Where two shield panels of a laser cutting machine meet at a right angle, an open corner is left. Stray light and sparks must not get through it.

- Both panels are 25 thick and 930 high, with folded steel edges 2 mm thick.
- One panel ends at one side of the corner, the other at the adjacent side. The space between them is 25 × 25 over the full height.
- The part joins the two panels rigidly and keeps them square.
- Outside faces should run on flush from panel to panel.
- The shields ride on a gantry that accelerates at 3.3 m/s² and brakes at about 8 m/s² in an emergency stop; the smaller panel weighs about 10 kg.
- 160 a year.

The space is the size of a stock tube, so the post is 25 × 25 × 2 square tube in S235, sawn to 930 mm. Nothing has to be folded, and the tube brings its own right angle.

Each panel's edge meets a flat face about 19 mm wide between the rolled corners, which is enough to weld along. The 2 mm wall matches the panels' sheet, so both sides of the weld heat alike. Light that strikes the corner meets two steel walls, one behind the other.

The load is small even in an emergency stop: 10 kg at 8 m/s² is 80 N, spread over 930 mm of weld. The tube needs no holes or end cuts other than square ones, and fits any of the machine's corners either way up.

The part in CadQuery (millimetres):

```python
"""Corner post."""

import cadquery as cq

LEG_TOP = 915
SHEET = 2
SHIELD_LOW = -15
PANEL = 25


def bar(size, radius):
    """A square bar with rounded corners, over the height of the post."""
    return (
        cq.Workplane("XY", origin=(0, 0, SHIELD_LOW))
        .rect(size, size)
        .extrude(LEG_TOP - SHIELD_LOW)
        .edges("|Z")
        .fillet(radius)
    )


# Rectangular hollow section with its rolled corners.
result = bar(PANEL, 1.5 * SHEET).cut(bar(PANEL - 2 * SHEET, SHEET / 2))
```
